This panel closes the right side of a welded cabinet and carries a lift-off door. Measured from the middle of the side, with x to the rear and heights from the floor, the frame face spans x ±517 and 96 to 790 mm; its bottom rail ends at 146, its top rail starts at 740, and the rear post starts at x 467. The door sheet is 610 x 582 mm and laps its opening by 10 mm all round; its hooks reach 11 mm down behind the sill, and its lock cams 9 mm up behind the lintel. A wired plate from x −81 to 463 and 185 to 718 mm high must come out through the opening. Outside, a mouse shelf 228 mm long is welded on, centred at x −362 with its top at 762, and a hand may lean on it with 200 N. We build 200 a year.

The door's lap fixes the opening at 590 x 562 mm; what is left to choose is where it goes. Its sill at 160 mm leaves 14 mm of free sheet above the bottom rail for the 11 mm hooks. Its top at 722 leaves 18 mm for the cams. In length it runs from x −125 to 465, so it stops 2 mm short of the rear post and still clears the wired plate on every side.

The sheet is 1.5 mm DC01, laser cut and welded to the tube frame, which gives it its stiffness. Such thin sheet should not carry the shelf alone. Four 8 mm holes at 759 mm, along the shelf's upper seam, let the weld reach the top rail behind.

The cut edges are broken by 0.3 mm so that the powder covers them.

CAD program (build123d, mm):

```python
"""Right skin."""

import math
from collections import namedtuple
from build123d import *

EDGE_BREAK = 0.3  # on the cut edges of the outer sheets and extrusions
SLOT_PLAY, SLOT_SPARE, SLOT_DEEPER = 0.02, 1, 0.5  # a dowel's room in its slot: across, each way along, and under its end
FACES = {"+X": (1, 0, 0), "-X": (-1, 0, 0), "+Y": (0, 1, 0), "-Y": (0, -1, 0), "+Z": (0, 0, 1), "-Z": (0, 0, -1)}
Holes = namedtuple("Holes", "kind d face level places depth through pitch head_d head_depth", defaults=(True, 0, 0, 0))


def plain(d, face, level, places, depth, through=True):
    return Holes("plain", d, face, level, places, depth, through)


def hole_and_slot(pair):
    """For two holes that go over dowels: the first as a reamed hole, and the outline of a slot in place of the second."""
    (first, second), r = [complex(*p) for p in pair.places], (pair.d + SLOT_PLAY) / 2
    along = (second - first) / abs(second - first)
    corners = [second + along * complex(a, b) for a, b, _ in oblong(*both(r + SLOT_SPARE), *both(r))]
    return pair._replace(kind="reamed", places=pair.places[:1]), [(c.real, c.imag, r) for c in corners]


def grid(firsts, seconds):
    return [(a, b) for a in firsts for b in seconds]


def both(half, middle=0):
    return (middle - half, middle + half)


def row(middle, pitch, count):
    return [middle + pitch * (k - (count - 1) / 2) for k in range(count)]


def oblong(a0, a1, b0, b1, r=0):
    return [(a0, b0, r), (a1, b0, r), (a1, b1, r), (a0, b1, r)]


TABLE_Z = 800  # height over the floor
TABLE_T = 10
TUBE = 50
BAR_L = 594
SKIN = 1.5
FRAME_Y = 492
FRAME_TOP = TABLE_Z - TABLE_T
FRAME_BOTTOM = FRAME_TOP - BAR_L - 2 * TUBE
END_Y = FRAME_Y + TUBE / 2
SILL_Z = 160
SIDE_OPENING = (590, 562)
RIGHT_DOOR_X = 170  # middle of the door opening, before the wired plate
SHELF_AT = (-362, 762)
SHELF_WELDS = plain(8, "+Z", SKIN, grid(row(SHELF_AT[0], 60, 4), [SHELF_AT[1] - 3]), SKIN)  # the shelf's upper seam reaches the side rail through these


def segments(points):
    """A closed outline of corners (x, y) or (x, y, radius), as lines (start, end) and arcs (start, end, centre, turn)."""
    corners = []
    for k, p in enumerate(points):
        here, before, after = (complex(*q[:2]) for q in (p, points[k - 1], points[(k + 1) % len(points)]))
        if len(p) < 3 or not p[2]:
            corners.append((here, here))
            continue
        come, go = (here - before) / abs(here - before), (after - here) / abs(after - here)
        angle = math.atan2((go / come).imag, (go / come).real)
        back, turn = p[2] * math.tan(abs(angle) / 2), math.copysign(1, angle)
        corners.append((here - come * back, here + go * back, here - come * back + come * 1j * turn * p[2], turn))
    path = []
    for corner, following in zip(corners, corners[1:] + corners[:1]):
        if len(corner) > 2:
            path.append(corner)
        if abs(following[0] - corner[1]) > 1e-6:
            path.append((corner[1], following[0]))
    return path


def outline(points):
    """The sketch of such an outline."""
    with BuildSketch() as sketch:
        with BuildLine():
            for start, end, *arc in segments(points):
                ends = (start.real, start.imag), (end.real, end.imag)
                if arc:
                    RadiusArc(*ends, -arc[1] * abs(start - arc[0]))
                else:
                    Line(*ends)
        make_face()
    return sketch.sketch


def slab(points, low, high, plane=Plane.XY, mode=Mode.ADD):
    extrude(plane.offset(low) * outline(points), amount=high - low, dir=plane.z_dir, mode=mode)


def mouths(holes):
    """Where the holes enter the piece."""
    return [{"X": (holes.level, a, b), "Y": (a, holes.level, b), "Z": (a, b, holes.level)}[holes.face[1]] for a, b in holes.places]


def seats(holes, *frames, sink=None):
    """Where the heads of the screws in these holes bear, for each placed copy of the piece."""
    down = holes.head_depth if sink is None else sink
    return [frame * Plane(p, z_dir=FACES[holes.face]).location * Pos(0, 0, -down) for frame in frames or [Pos()] for p in mouths(holes)]


def pilot(holes):
    """Diameter and depth that are drilled before a tap or a reamer."""
    if holes.kind == "tapped":
        return round(holes.d - holes.pitch + 0.001, 1), holes.depth + (0 if holes.through else 2 * holes.pitch)
    return round(holes.d - 0.2, 1), holes.depth + (0 if holes.through else 0.7)


def drill(*patterns):
    """Cuts hole patterns; threads are plain, at their major diameter."""
    for holes in patterns:
        if holes.kind == "located":
            holes, slot = hole_and_slot(holes)
            plane = {"X": Plane.YZ.offset(holes.level), "Y": Plane.XZ.offset(-holes.level), "Z": Plane.XY.offset(holes.level)}[holes.face[1]]
            extrude(plane * outline(slot), amount=holes.depth + SLOT_DEEPER, dir=-Vector(FACES[holes.face]), mode=Mode.SUBTRACT)
        r, head = holes.d / 2, holes.head_d / 2
        if holes.head_depth:
            side = [(head, 0), (head, -holes.head_depth), (r, -holes.head_depth)]
        else:
            side = [(head, 0), (r, r - head)] if head else [(r, 0)]
        side.append((r, -holes.depth))
        if holes.kind in ("tapped", "reamed") and not holes.through:
            d, depth = pilot(holes)
            side += [(d / 2, -holes.depth), (d / 2, -depth)]
        cutter = Solid.revolve((Plane.XZ * outline([(0, 0), *side, (0, side[-1][1])])).face(), 360, Axis.Z)
        add([place * cutter for place in seats(holes, sink=0)], mode=Mode.SUBTRACT)


def break_edges(piece, axis=Axis.Z):
    """Breaks every cut edge on both faces of a flat sheet, or at both ends of an extrusion."""
    chamfer(piece.faces().filter_by(axis).edges(), EDGE_BREAK)


def skin(half):
    slab(oblong(*both(half), FRAME_BOTTOM, FRAME_TOP), 0, SKIN)


def door_opening(middle, opening):
    slab(oblong(*both(opening[0] / 2, middle), SILL_Z, SILL_Z + opening[1], 0.5), 0, SKIN, mode=Mode.SUBTRACT)


with BuildPart() as sheet:
    skin(END_Y)
    door_opening(RIGHT_DOOR_X, SIDE_OPENING)
    drill(SHELF_WELDS)
    break_edges(sheet)

result = sheet.part
```
